This pinion drives the output wheel of a servo and turns, greased, on a fixed 2.0 mm hardened pin at up to 332 rpm. With heights from the output wheel's underside, that wheel's face reaches from 0 to 3.5 mm; it has 31 teeth of module 0.5, 20° and shift −0.4, 10.5 mm away. The pinion receives 0.54 N m at stall through a 1.9 mm thick wheel, to be fixed on it from 3.9 to 5.8 mm. A loose gear on the same pin ends at −0.05 mm, a bush faces it at 6.1 mm, and a 9 mm hub turns 8.4 mm away.

Ten and a half millimetres between centres and 31 teeth on the wheel leave 11 teeth here. A shift of 0.4 keeps them free of undercut and makes the outside 6.9 mm, clear of the neighbouring hub by 0.45 mm.

The tooth force is 540 / 2.75 = 196 N, or about 196 / (3.5 × 0.5 × 0.3) = 370 MPa at the root. That calls for 16MnCr5, turned, hobbed and case-hardened. The bore is reamed to 2.03 mm for a greased running fit, with 1.3 mm of metal up to the tooth roots.

Above 3.9 mm the teeth are turned down to 5.9 mm. The wheel is pressed on these up to the shoulder, so they carry the torque. The pinion is 6.0 mm long and stands 0.2 mm above the wheel, so its own end meets the bush.

The model, in OpenSCAD:

```openscad
// Pinion 3.

$fn = 96;

PRESSURE_ANGLE = 20;
SLOW_THINNING = 0.015;

// PINION_3
gear_module = 0.5;
gear_teeth = 11;
shift = 0.4;
outside = 6.9;
thinning = SLOW_THINNING;
root_d = gear_module * (gear_teeth - 2.5 + 2 * shift);

GEAR_BORE = 2.03;
STUB_LEAD = 0.15;
BORE_LEAD = 0.1;
PINION_3_Z = 16.9;
PINION_3_L = 6.0;
WHEEL_3_Z = 20.8;
STUB_3_D = 5.9;
STUB_3_L = PINION_3_Z + PINION_3_L - WHEEL_3_Z;

arc_steps = 12;
eps = 0.01;

pitch_r = gear_module * gear_teeth / 2;
pitch = 360 / gear_teeth;

function polar(r, a) = r * [cos(a), sin(a)];
function involute(a) = tan(a) * 180 / PI - a;

// Half the angle, in degrees, that a tooth spans at a radius.
function flank(radius) =
    let (thick = gear_module * (PI / 2 + 2 * shift * tan(PRESSURE_ANGLE)) - thinning)
    thick / 2 / pitch_r * 180 / PI + involute(PRESSURE_ANGLE)
        - involute(acos(min(pitch_r * cos(PRESSURE_ANGLE) / radius, 1)));

// Points on the arc from p[0] through p[1] to p[2], without the last.
function arc(p) =
    let (
        u = p[1] - p[0],
        v = p[2] - p[1],
        chord = p[2] - p[0],
        half = atan2(cross(u, v), u * v),
        centre = (p[0] + p[2]) / 2 + [-chord[1], chord[0]] / (2 * tan(half)),
        s = p[0] - centre
    )
    [for (i = [0 : arc_steps - 1])
        let (a = 2 * half * i / arc_steps)
        centre + [s[0] * cos(a) - s[1] * sin(a), s[0] * sin(a) + s[1] * cos(a)]];

// The outline of a gear with round roots, a tooth on +X; the involute starts at the foot.
module teeth() {
    tip = outside / 2;
    root = root_d / 2;
    roll = pitch_r * sin(PRESSURE_ANGLE) - gear_module * (1 - shift) / sin(PRESSURE_ANGLE);
    foot = norm([pitch_r * cos(PRESSURE_ANGLE), max(roll, 0)]);
    radii = [foot, (2 * foot + tip) / 3, tip];

    polygon([
        for (k = [0 : gear_teeth - 1])
            let (
                rising = [for (r = radii) polar(r, k * pitch - flank(r))],
                falling = [for (r = radii) polar(r, k * pitch + flank(r))],
                next = polar(foot, (k + 1) * pitch - flank(foot))
            )
            for (p = [
                rising,
                [rising[2], polar(tip, k * pitch), falling[2]],
                [falling[2], falling[1], falling[0]],
                [falling[0], polar(root, (k + 0.5) * pitch), next]
            ])
                each arc(p)
    ]);
}

// A solid turned about Z from points (diameter, z).
module turned(profile) {
    rotate_extrude()
        polygon([for (p = profile) [p[0] / 2, p[1]]]);
}

// A through bore with both mouths chamfered, from the top down.
function bore_profile(d, length, lead = BORE_LEAD) =
    [[d + 2 * lead, length], [d, length - lead], [d, lead], [d + 2 * lead, 0]];

module pinion(length, stub_d, stub_l) {
    over = outside + 1;
    intersection() {
        translate([0, 0, -eps])
            linear_extrude(height = length + 2 * eps)
                teeth();
        turned(concat(
            [[over, 0], [over, length - stub_l], [stub_d, length - stub_l],
             [stub_d, length - STUB_LEAD], [stub_d - 2 * STUB_LEAD, length]],
            bore_profile(GEAR_BORE, length)
        ));
    }
}

pinion(PINION_3_L, STUB_3_D, STUB_3_L);
```
